Design the fork for a mower's front casters; there are two on each machine, 60,000 a year.

The origin is on the swivel axis, 79 mm below the underside of the bush that your part turns against. That bush has a 16 mm flange. An 8 mm steel stem runs down the axis and must sit fast in your part; its head, 11.5 mm across and 1.8 thick, bears upward at a height of 68.5. The wheel has a radius of 30 and is 31.4 wide. Its 6 mm axle lies 18 mm behind the axis and 41 mm below the bush, and has 40 mm between its head and its clip.

Loads at the axle are 110 N up and 75 N rearward together, when the nose is set down hard or runs into a kerb. It lives in wet grass, and clippings must be able to fall out.

Both loads bend the fork the same way about the stem: 110 × 18 + 75 × 41 is 5.1 N·m. The joint to the stem is therefore the critical place, and it gets a boss 10.5 mm long that reaches both above and below the roof. The bore is 7.92 mm at its waist, so the 8 mm stem presses in. The boss's upper end, 15 mm across, runs on the bush's flange.

Below a roof of 3.5 mm hang two legs, 4.4 mm thick at the top and 3.7 at the axle. They are about 39 mm wide where they start and taper toward the axle, following the bending moment. A short wall joins them at the front, above the wheel. The rest is open, so clippings drop out. The wheel has about 0.4 mm on each side.

Glass-filled nylon gives the strength and takes a press fit without cracking. The mould draws along the stem, with a side pin for each axle hole. The inside of the front wall lies 8.5 mm ahead of the axis, so between the boss and the wall the mould has steel 1.3 mm thick and 3.5 high. With the wall 1 mm further back that steel would be only 0.3 mm thick, and would soon break.

CAD program (CadQuery, mm):

```python
"""Caster fork. The origin lies on the swivel axis, 79 below the underside of the bush; x points rearward and z up."""

import math
import cadquery as cq

GROUND = 8  # height of the ground under the wheel
CASTER_R = 30
TRAIL = 18
BUSH_Z = 79
STEM_D = 8
CASTER_Z, FORK_Y, FORK_TOP, STEM_Z, AXLE_D = GROUND + CASTER_R, (15.8, 20.2), 75.5, 68.5, 6


def slope(degrees):
    return math.tan(math.radians(degrees))


def drafted(x0, x1, y, z0, z1, draft, grow=0):
    """A block from x0 to x1 and -y to y, drawn from z0 to z1, narrowing by the draft."""
    end = grow - abs(z1 - z0) * slope(draft)
    return (
        cq.Workplane("XY", origin=((x0 + x1) / 2, 0, z0))
        .rect(x1 - x0 + 2 * grow, 2 * (y + grow))
        .workplane(offset=z1 - z0)
        .rect(x1 - x0 + 2 * end, 2 * (y + end))
        .loft(ruled=True)
    )


side_profile = (
    cq.Workplane("XZ")
    .polyline([(-12, FORK_TOP), (-11.8, 62), (TRAIL - 6, CASTER_Z - 7), (TRAIL + 7, CASTER_Z - 7), (TRAIL + 9, FORK_TOP)])
    .close()
    .extrude(30, both=True)
    .faces("<Z")
    .edges("|Y")
    .fillet(6)
)

bosses = (
    cq.Workplane("XZ")
    .polyline([
        (0, STEM_Z),
        (7.2 - (FORK_TOP - 3 - STEM_Z) * slope(0.6), STEM_Z),
        (7.2, FORK_TOP - 3),
        (7.5, FORK_TOP),
        (7.5 - (BUSH_Z - FORK_TOP) * slope(0.6), BUSH_Z),
        (0, BUSH_Z),
    ])
    .close()
    .revolve(360, (0, 0), (0, 1))
)

# A bore that a pin from each half of the mould forms, narrowest where they meet
bore_r = (STEM_D - 0.08) / 2
bore_end_r = bore_r + (BUSH_Z - STEM_Z) / 2 * slope(0.55)
bore = (
    cq.Workplane("XZ")
    .polyline([(0, STEM_Z), (bore_end_r, STEM_Z), (bore_r, (STEM_Z + BUSH_Z) / 2), (bore_end_r, BUSH_Z), (0, BUSH_Z)])
    .close()
    .revolve(360, (0, 0), (0, 1))
)

axle_hole = cq.Workplane("XZ").center(TRAIL, CASTER_Z).circle((AXLE_D + 0.15) / 2).extrude(30, both=True)

result = (
    drafted(-14, 30, FORK_Y[1], FORK_TOP, CASTER_Z - 9, 0.55)
    .intersect(side_profile)
    .cut(drafted(-8.5, 40, FORK_Y[0], FORK_TOP - 3.5, 62, -0.55))  # leaves the mould 1.3 of steel between front wall and lower boss
    .cut(drafted(-20, 40, FORK_Y[0], 62, 20, -0.55, 0.1))
    .union(bosses)
    .cut(bore)
    .cut(axle_hole)
)
```
